- Carries the two cheeks of a knee fork on a robot's thigh tube; two of these go through each tube.
- Datum: the tube's middle, along the cross hole.
- Tube: 50 wide, walls 3 thick, with a Ø10 hole through both.
- Cheeks: they lie on the tube's outer faces. Each has a Ø10 recess, 3 deep, so the recess floors are 56 apart. A clearance hole for M5 goes through the remaining 7 mm. The recess has a 0.5 mm chamfer at its mouth.
- The cheeks must be pulled tight against the tube.
- Load: about 700 N across each end, reversing as the robot walks.
- The fork is taken apart for service.
- Indoors, four a year.

The spacer acts as a dowel at each end, so the screws needn't carry the side load. It is turned to Ø9.97, a close sliding fit in tube and recesses. Of the recess's 3 mm, its own chamfer and the spacer's take 0.5 each and the end gap up to 1.2, so at least 0.8 mm bears. At 700 N the pressure in a recess is then 700 / (10 × 0.8) = 88 MPa, a third of the yield strength of the cheeks' 6061-T6.

Its length is 55.4, which is 0.6 less than the distance between the recess floors. Without that gap the cheeks could seat on the spacer and stay loose on the tube. Extruded tube can be a few tenths narrower than 50, which would close a gap of only 0.1. With 0.6, a tube 0.4 too narrow still leaves 0.2 for errors in the recess depths and the spacer's length. A tube 0.4 too wide, with the same errors, makes the gap 1.2. So one length serves every tube, and nothing has to be measured first.

Both ends are tapped M5, 13 deep, which leaves room for a 16 mm screw through the 7 mm floor. I use 7075 because these threads are opened at each service and it holds a thread better than softer aluminium. The ends have a 0.5 mm chamfer to lead them through the second wall and into the cheeks.

The part in FreeCAD (millimetres):

```python
"""Knee spacer."""

import FreeCAD as App
import Part
from FreeCAD import Vector

PITCH = {2: 0.4, 3: 0.5, 4: 0.7, 5: 0.8, 6: 1, 8: 1.25}
LEAD_IN = 0.5
TUBE = 50
KNEE_PILOT = 3
SPACER_D, SPACER_FIT, SPACER_THREAD = 10, 0.03, 13  # cross spacers through the tubes
Z = Vector(0, 0, 1)


def tapped(origin, normal, d, depth):
    """A blind tapped hole into the face at origin, with its deeper core hole."""
    thread = Part.makeCylinder(d / 2, depth, origin, -normal)
    core = Part.makeCylinder((d - PITCH[d]) / 2, depth + 2.5 * PITCH[d], origin, -normal)
    return thread.fuse(core)


KNEE_SPACER_L = TUBE + 2 * KNEE_PILOT - 0.6  # short enough for the screws to clamp a tube that is a few tenths narrow
length = KNEE_SPACER_L

spacer = Part.makeCylinder((SPACER_D - SPACER_FIT) / 2, length, Vector(0, 0, -length / 2))
rims = [e for e in spacer.Edges if isinstance(e.Curve, Part.Circle)]
spacer = spacer.makeChamfer(LEAD_IN, rims)
for s in (1, -1):
    spacer = spacer.cut(tapped(Vector(0, 0, s * length / 2), Z * s, 5, SPACER_THREAD))

result = spacer.removeSplitter()
Part.show(result)
```
